The lifting ram of a panel feeder slides up and down beside a carriage plate that carries three inductive switches. Design the piece on the ram that trips them near one end of the stroke.

Measure from the ram's back face and its vertical centreline. Two M5 threads lie in the back face, 31 mm right of the centreline and 200 mm apart vertically. The ram's side is at 50.8 mm and the carriage plate at 99 mm. The switches are 18 mm square and 200 mm apart vertically. Their faces look forward from 34 mm behind the back face, centred 90 mm right of the centreline, with a range of 5 mm.

Guide blocks and pins sweep the space from 69 mm to the carriage plate, up to 7 mm behind the back face.

The outer switch trips first, the middle one 200 mm later, when its centre is 135 mm above or below the midpoint between the threads; both stay tripped for 52 mm more. Allow some adjustment. Yearly need: 80, for a dusty shop.

A flat strip on the ram's back would run into the pins and would be too far from the switches. The piece therefore steps backwards first and then sideways: a Z, laser-cut from 3 mm S235 sheet, folded twice and zinc plated.

The step is 31 mm, which puts the flag 3 mm in front of the switch faces and well behind the swept space. The web stands 58 to 61 mm right of the centreline, between the ram's side and the blocks. The flag ends at 97 mm, past the switches' centres and 2 mm short of the carriage plate.

The switches need 200 + 52 = 252 mm of cover, and the piece is 270 mm long. It is centred on the threads, so its leading end is 135 mm from their midpoint, where the middle switch must trip.

Two slots in the foot, each with 10 mm between its end centres, let the trip point move 5 mm up or down.

The model, in build123d:

```python
"""Lift dog."""

from functools import cache
from build123d import *

BOTH = (-1, 1)
sheet_t = 3.04
slow_zone = 200
dog_len = slow_zone + 70
dog_slot = 10
dog_slot_x = 100
lift_dog_size = (dog_len, 39, 31)
lift_dog_hole = 30
CLEAR = {4: 4.5, 5: 5.5, 6: 6.6, 8: 9, 10: 11, 12: 13.5}
CUT = Mode.SUBTRACT


def angle(length, base, leg, t):
    """Sheet folded to an L along x: its heel is the x axis, the base runs to -y and the leg up."""
    with BuildSketch(Plane.YZ) as section:
        with Locations((-base, leg)):
            RectangleRounded(2 * base, 2 * leg, 2 * t)
            RectangleRounded(2 * (base - t), 2 * (leg - t), t, mode=CUT)
        Rectangle(base, leg, align=(Align.MAX, Align.MIN), mode=Mode.INTERSECT)
    extrude(section.sketch, length / 2, both=True)


def dog_slots(from_heel):
    """They let the point be set at which a dog trips its switches."""
    with BuildSketch() as slots:
        with Locations(*[(s * dog_slot_x, -from_heel) for s in BOTH]):
            SlotCenterToCenter(dog_slot, CLEAR[5])
    return slots.sketch


@cache
def make_lift_dog():
    """A Z: it steps out from the ram's back, past the blocks, and holds its flag before the switches' heads.

    The origin lies on the ram's back face, 61 mm right of its centreline and midway between the threads; x runs up, y right and z backwards.
    """
    length, flange, step = lift_dog_size
    with BuildPart() as half:
        angle(length, flange, step / 2, sheet_t)
    with BuildPart() as dog:
        add(half.part)
        with Locations((0, -sheet_t, step)):
            add(half.part, rotation=(180, 0, 0))
        extrude(dog_slots(lift_dog_hole), sheet_t, mode=CUT)
    return dog.part


result = make_lift_dog()
```
